Protect the underside of a drone's lithium battery from stones and hard landings. The pack is 76 x 29 mm underneath and hangs in a strap 15 mm wide and 1 mm thick, which runs close down both long sides and across below.

Your piece lies between pack and strap. It comes off with every battery change, so it must be held by the strap alone and not slip out endways. It goes in through a round opening of 93 mm.

The strap's underside is 12 mm above the floor, and that gap is the cage's spring travel. Allow 1.5 mm at most for this piece. If a landing uses up the gap, the load must be spread over the cells. Weight matters: keep it near 3 g. We make 2,000 aircraft a year.

A stone must not reach the cells, so the sheet covers the whole 76 x 29 mm. Polycarbonate is tough enough at 1 mm, which keeps the piece near 3 g and spares the spring travel.

An ear on each long side has a slot of 19 x 3 mm for the strap. The slots' inner edges lie exactly at the pack's sides, 14.5 mm from the middle. The strap therefore runs straight down the pack, through the ear and under the sheet, and its pull holds the sheet both ways. Outside each slot is a 3 mm web, which makes the piece 41 mm wide there.

Its farthest corners are about 40 mm from the centre, so it passes the 93 mm opening. All outer corners are rounded to 3 mm to spare hands and sleeve. It is cut from strip on a steel-rule die, slots included.

The part in build123d (millimetres):

```python
"""Battery skid. Hangs on the strap under the battery, keeps stones off the cells and spreads a hard landing over them"""

from build123d import *

STRAP_SLOT = (19, 3)
BATTERY = (76, 29, 16)  # a long, flat pack: the cage springs 12 before anything under it meets the floor
SKID_T, SKID_R, SKID_WEB = 1, 3, 3
SKID_SLOT_AT = (BATTERY[1] + STRAP_SLOT[1]) / 2  # the strap pulls on the inner edges of its slots


def skid_corners():
    """The battery's outline, with an ear on each side for the strap."""
    end, side, ear, tip = BATTERY[0] / 2, BATTERY[1] / 2, STRAP_SLOT[0] / 2 + SKID_WEB, SKID_SLOT_AT + STRAP_SLOT[1] / 2 + SKID_WEB
    half = [(end, side), (ear + tip - side, side), (ear, tip), (-ear, tip), (side - tip - ear, side), (-end, side)]
    return [*half, *[(-x, -y) for x, y in half]]


with BuildPart() as skid:
    with BuildSketch() as outline:
        Polygon(*skid_corners(), align=None)
        fillet(outline.vertices(), SKID_R)
        with GridLocations(0, 2 * SKID_SLOT_AT, 1, 2):
            SlotOverall(*STRAP_SLOT, mode=Mode.SUBTRACT)
    extrude(amount=SKID_T)

result = skid.part
```
